This is the base of a palm-sized solar car, 100,000 a year, used outdoors from -20 to 60 °C. Measure from the middle of its top face, x across, y rearward, z up. Two 2 mm axles run along x at y = ±20, z = -4.2; their collars' inner faces stand at x = ±17.8 and need 0.3 mm of play each side. At x = 17.8, y = 20 a gear's hub takes the collar's place. A motor, 10 mm round with flats 8 mm apart and 15 mm long, lies along x at y = 8.49, z = -6, its front face at x = 14.5. Its 4 mm boss is 1 mm long, its shaft 1 mm thick, and a pinion starts at x = 17.5. It meshes with the gear at a centre distance of 11.65 mm, which includes 0.2 mm of play. A 3 mm boss stands 0.5 mm out of the motor's rear. A child fits it by hand from below, after passing it down from above, wired to a 29 x 35.6 mm panel that is then taped on top at y = 8.2. The tape is 1 mm thick. The leads leave the panel's underside through a lump of epoxy, 4.6 x 6.6 mm and 1.4 mm deep, at x = -1.5, y = -4. A hand presses on the panel's middle, at x = 0, y = 8.2, with 50 N.

The volume suits injection moulding, and ABS is tough enough for a toy. The motor's axis is 6 mm down and its flat 4 mm above that, so a 2 mm plate seats it directly. The collars' play makes the plate 35 mm wide.

Everything forms in a straight pull. At each axle lug a pin through a 2.8 mm window leaves a stirrup under the axle, and blades from below leave 2.15 mm saddles over it, so no slides are needed. Two spring jaws, 1.5 mm thick at the root but 1.4 mm where the blades that form their lips pass, bear 20 degrees below the motor's axis and stay bent by 0.12 mm, which removes play. Cheeks and a low wall with 0.8 mm lead-ins place it lengthwise.

An 11 x 9 mm opening passes the motor end-on, then takes the leads and the 0.4 mm of their epoxy that reaches below the tape, and is hidden by the panel. Ribs 1.4 mm wide and 3.2 mm deep stiffen the sides and the rear against the hand; the one over the shaft clears it by 0.3 mm. Two rows of three 2.3 mm holes are spare.

The model, in FreeCAD:

```python
"""Chassis plate. Origin in the middle of the top face. Lugs, ribs and cradle come from a mould without slides."""

import math
import FreeCAD as App
import Part
from FreeCAD import Vector

WHEELBASE = 40
AXLE_DROP = 4.2  # under the plate's top face
DRAFT = 1
SHUT_OFF = 4  # degrees, where the mould's steel shuts on steel
PLATE_W, PLATE_L, PLATE_T, PLATE_R = 35, 59, 2, 6
HOLE_D, HOLE_PITCH, HOLE_ROWS = 2.3, 5.8, 49.4
WINDOW, WINDOW_SPAN = 2.8, 28
RECESS, RECESS_DEPTH = 5.8, 0.2
LUG_BELOW, LUG_R = 2.5, 2.2
SADDLE_BORE, STIRRUP_BORE = 2.15, 2.2  # the saddles carry and locate an axle, the stirrup keeps it in
HATCH_W, HATCH_L, HATCH_R, HATCH_Y = 11, 9, 3, -4  # lets the wired motor through, pinion first
FRAME_W, FRAME_L, FRAME_H, WALL_T = 34, 36, 3.2, 1.4  # ribs along both sides and between the rear lugs; the right one passes over the motor's shaft
JAW_W, JAW_T, JAW_H, JAW_GAP, JAW_X = 12.5, 1.6, 7.5, 0.25, 7.8  # two spring jaws hold the motor without play, and so set the mesh
LIP_W, LIP_GRIP, LIP_LAND = 7, 20, 0.3  # a lip bears so many degrees below the motor's axis
LIP_PRELOAD = 0.12  # how far the seated can bends each jaw
CHEEK_SPAN, STOP_L, STOP_H = 6.2, 7, 2.2  # two cheeks stop the can's face, a low wall its end cap
CRADLE_PLAY, CRADLE_LEAD_IN = 0.1, 0.8  # at each end of the can
ROOT_R = 0.4
MODULE = 0.5
GEAR_TEETH = 38
PINION_TEETH = 8
GEAR_SHIFT = -0.6
PINION_SHIFT = 0.5
MESH_PLAY = 0.2  # on the centre distance
MOTOR_D, MOTOR_FLATS, MOTOR_L = 10, 8, 15
MOTOR_BOSS_L = 1
AXLE_Y = WHEELBASE / 2
CENTRES = MODULE * ((GEAR_TEETH + PINION_TEETH) / 2 + GEAR_SHIFT + PINION_SHIFT) + MESH_PLAY
MOTOR_DROP = PLATE_T + MOTOR_FLATS / 2
MESH_ANGLE = math.degrees(math.asin((MOTOR_DROP - AXLE_DROP) / CENTRES))
MOTOR_X = FRAME_W / 2 - WALL_T - CRADLE_PLAY - MOTOR_BOSS_L
MOTOR_Y = AXLE_Y - CENTRES * math.cos(math.radians(MESH_ANGLE))
CHEEK_X, STOP_X = MOTOR_X + CRADLE_PLAY, MOTOR_X - MOTOR_L - CRADLE_PLAY


def tan(degrees):
    return math.tan(math.radians(degrees))


def polar(radius, degrees):
    return Vector(radius * math.cos(math.radians(degrees)), radius * math.sin(math.radians(degrees)), 0)


def place(x, y, turn=0):
    return App.Placement(Vector(x, y, 0), App.Rotation(Vector(0, 0, 1), turn))


def placed(shape, placement):
    return shape.transformed(placement.toMatrix())


def across(face, amount):
    """A face on the YZ plane, extruded both ways along x."""
    return face.translated(Vector(-amount, 0, 0)).extrude(Vector(2 * amount, 0, 0))


def open_bore(d, reach, lean):
    """Half a bore across x whose flanks lean apart over reach: upward if that is positive, else downward."""
    way = math.copysign(1, reach)
    foot = polar(d / 2, -way * lean)
    mouth = foot.x + abs(reach - foot.y) * tan(lean)
    left, right = Vector(0, -foot.x, foot.y), Vector(0, foot.x, foot.y)
    flanks = Part.makePolygon([left, Vector(0, -mouth, reach), Vector(0, mouth, reach), right])
    arc = Part.Arc(right, Vector(0, 0, -way * d / 2), left).toShape()
    return Part.Face(Part.Wire(flanks.Edges + [arc]))


def wedge(width):
    """A prism under the plate's top face that narrows across x at the shut-off angle."""
    depth = MOTOR_DROP + MOTOR_D
    top, bottom = width / 2, width / 2 - depth * tan(SHUT_OFF)
    corners = [(-top, 0), (top, 0), (bottom, -depth), (-bottom, -depth), (-top, 0)]
    section = Part.makePolygon([Vector(x, -MOTOR_D, z) for x, z in corners])
    return Part.Face(section).extrude(Vector(0, 2 * MOTOR_D, 0))


def window_core():
    """The room that a pin leaves through a window, down to the stirrup under the axle."""
    core = across(open_bore(STIRRUP_BORE, AXLE_DROP, SHUT_OFF), WINDOW)
    return core.translated(Vector(0, 0, -AXLE_DROP)).common(wedge(WINDOW))


def saddle_cores():
    """The rooms that two blades leave from below, up to the saddles on the axle on both sides of a window."""
    cores = across(open_bore(SADDLE_BORE, -AXLE_DROP, SHUT_OFF), RECESS)
    return cores.translated(Vector(0, 0, -AXLE_DROP)).cut(wedge(WINDOW))


def lip_line():
    """Where a lip leaves its jaw, and its crest; x is measured from the motor's axis, y from the plate's top face."""
    touch = polar(MOTOR_D / 2 - LIP_PRELOAD, -LIP_GRIP) + Vector(0, -MOTOR_DROP, 0)
    up = polar(1, 90 - LIP_GRIP)
    return touch + up * ((MOTOR_D / 2 + JAW_GAP - touch.x) / up.x), touch - up * LIP_LAND


def along_lip(*corners):
    """A section drawn out along a lip, whose ends lean in at the shut-off angle."""
    points = [Vector(0, y, z) for y, z in corners]
    section = Part.Face(Part.makePolygon(points + points[:1]))
    return across(section, LIP_W).common(wedge(LIP_W))


def lip():
    """A jaw's lip as moulded, with its lead-in down to the jaw's tip."""
    heel, crest = lip_line()
    back, tip = heel.x + JAW_T / 2, -PLATE_T - JAW_H
    return along_lip((heel.x, heel.y), (crest.x, crest.y), (heel.x + JAW_GAP, tip), (back, tip), (back, heel.y))


def rectangle(width, length, inset=0):
    x, y = width / 2 - inset, length / 2 - inset
    return Part.makePolygon([Vector(-x, -y, 0), Vector(x, -y, 0), Vector(x, y, 0), Vector(-x, y, 0), Vector(-x, -y, 0)])


def rounded_rectangle(width, length, radius, inset=0):
    x, y, r = width / 2 - radius, length / 2 - radius, radius - inset
    edges = []
    for cx, cy, start in ((x, -y, -90), (x, y, 0), (-x, y, 90), (-x, -y, 180)):
        centre = Vector(cx, cy, 0)
        edges.append(Part.Arc(*[centre + polar(r, start + turn) for turn in (0, 45, 90)]).toShape())
    wire = []
    for edge, following in zip(edges, edges[1:] + edges[:1]):
        wire += [edge, Part.LineSegment(edge.Vertexes[-1].Point, following.Vertexes[0].Point).toShape()]
    return Part.Wire(wire)


def slot(width, height, inset=0):
    x, r = (width - height) / 2, height / 2 - inset
    a, b, c, d = Vector(-x, -r, 0), Vector(x, -r, 0), Vector(x, r, 0), Vector(-x, r, 0)
    return Part.Wire([
        Part.LineSegment(a, b).toShape(),
        Part.Arc(b, Vector(x + r, 0, 0), c).toShape(),
        Part.LineSegment(c, d).toShape(),
        Part.Arc(d, Vector(-x - r, 0, 0), a).toShape(),
    ])


def hanging(outline, sizes, depth, end_r=0, lean=DRAFT):
    """An outline on the plate's top face, drawn down with draft; end_r rounds its lower edges along x."""
    foot = outline(*sizes, inset=depth * tan(lean)).translated(Vector(0, 0, -depth))
    block = Part.makeLoft([outline(*sizes), foot], True, True)
    if end_r:
        ends = [e for e in block.Edges if e.CenterOfMass.z < -depth + 0.01 and abs(e.CenterOfMass.x) < 0.01]
        block = block.makeFillet(end_r, ends)
    return block


def lip_core():
    """The room that a blade leaves through the plate, down to a lip; its round ends spare the plate a notch."""
    heel, crest = lip_line()
    inner, outer = crest.x + crest.y * tan(SHUT_OFF), heel.x - heel.y * tan(DRAFT)
    core = hanging(slot, (LIP_W + outer - inner, outer - inner), PLATE_T + ROOT_R)
    core = core.translated(Vector(0, (inner + outer) / 2, 0))
    return core.fuse(along_lip((outer, 0), (inner, 0), (crest.x, crest.y), (heel.x, heel.y))).removeSplitter()


def jaw_places():
    return [place(JAW_X, MOTOR_Y, turn) for turn in (0, 180)]


def window_places():
    return [Vector(x * WINDOW_SPAN / 2, y * AXLE_Y, 0) for x in (-1, 1) for y in (-1, 1)]


def recesses():
    """The shallow squares round the windows."""
    corner = Vector(-RECESS / 2, -RECESS / 2, -RECESS_DEPTH)
    return [Part.makeBox(RECESS, RECESS, RECESS_DEPTH, p + corner) for p in window_places()]


def end_stop(width, height):
    """A wall from x = 0 on, with a lead-in on the side that the motor's end meets."""
    depth = PLATE_T + height
    stop = hanging(rectangle, (WALL_T, width), depth).translated(Vector(WALL_T / 2, 0, 0))
    lowest = [e for e in stop.Edges if e.CenterOfMass.z < -depth + 0.01]
    return stop.makeChamfer(CRADLE_LEAD_IN, [min(lowest, key=lambda e: e.CenterOfMass.x)])


def underside(shape):
    return [f for f in shape.Faces if f.BoundBox.ZLength < 0.01 and abs(f.CenterOfMass.z + PLATE_T) < 0.01]


def middle(edge):
    return edge.valueAt((edge.FirstParameter + edge.LastParameter) / 2)


lug_w = (PLATE_W - WINDOW_SPAN + RECESS) / 2
plate = hanging(rounded_rectangle, (PLATE_W, PLATE_L, PLATE_R), PLATE_T)
for x in (-HOLE_PITCH, 0, HOLE_PITCH):
    for y in (-HOLE_ROWS / 2, HOLE_ROWS / 2):
        plate = plate.cut(Part.makeCone(HOLE_D / 2 + PLATE_T * tan(DRAFT), HOLE_D / 2, PLATE_T, Vector(x, y, -PLATE_T)))
hatch = hanging(rounded_rectangle, (HATCH_W, HATCH_L, HATCH_R), PLATE_T, lean=-DRAFT)
plate = plate.cut(hatch.translated(Vector(0, HATCH_Y, 0)))
rims = [wire for face in underside(plate) for wire in face.Wires]

# Axle lugs, flush with the plate's edges, and the ribs between them
lug = hanging(rectangle, (lug_w, RECESS), AXLE_DROP + LUG_BELOW, LUG_R)
parts = [lug.translated(Vector(x * (PLATE_W - lug_w) / 2, y * AXLE_Y, 0)) for x in (-1, 1) for y in (-1, 1)]
side_rib = hanging(rectangle, (WALL_T, FRAME_L), PLATE_T + FRAME_H)
parts += [side_rib.translated(Vector(x * (FRAME_W - WALL_T) / 2, 0, 0)) for x in (-1, 1)]
rear_rib = hanging(rectangle, (FRAME_W, WALL_T), PLATE_T + FRAME_H)
parts.append(rear_rib.translated(Vector(0, (FRAME_L - WALL_T) / 2, 0)))

# Cradle: the motor is pressed straight into it from below, with its pinion on
cheek = end_stop(WALL_T, FRAME_H)
parts += [cheek.translated(Vector(CHEEK_X, MOTOR_Y + way * CHEEK_SPAN / 2, 0)) for way in (-1, 1)]
parts.append(placed(end_stop(STOP_L, STOP_H), place(STOP_X, MOTOR_Y, 180)))
jaw = hanging(slot, (JAW_W, JAW_T), PLATE_T + JAW_H)
jaw = jaw.translated(Vector(0, MOTOR_D / 2 + JAW_GAP - MOTOR_DROP * tan(DRAFT) + JAW_T / 2, 0))
parts += [placed(jaw, p) for p in jaw_places()]
plate = plate.multiFuse(parts).removeSplitter()

roots = []
for edge in [e for face in underside(plate) for e in face.Edges]:
    m = middle(edge)
    inside = abs(m.x) < (FRAME_W - WALL_T) / 2 or abs(m.y) > AXLE_Y
    if inside and all(rim.distToShape(Part.Vertex(m))[0] > 0.01 for rim in rims):
        roots.append(edge)
plate = plate.makeFillet(ROOT_R, roots)

plate = plate.multiFuse([placed(lip(), p) for p in jaw_places()]).removeSplitter()
for p in jaw_places():
    plate = plate.cut(placed(lip_core(), p))

# Axle bearings
for p in window_places():
    plate = plate.cut(window_core().translated(p))
    plate = plate.cut(saddle_cores().translated(p))
for recess in recesses():
    plate = plate.cut(recess)

result = plate.removeSplitter()
Part.show(result)
```
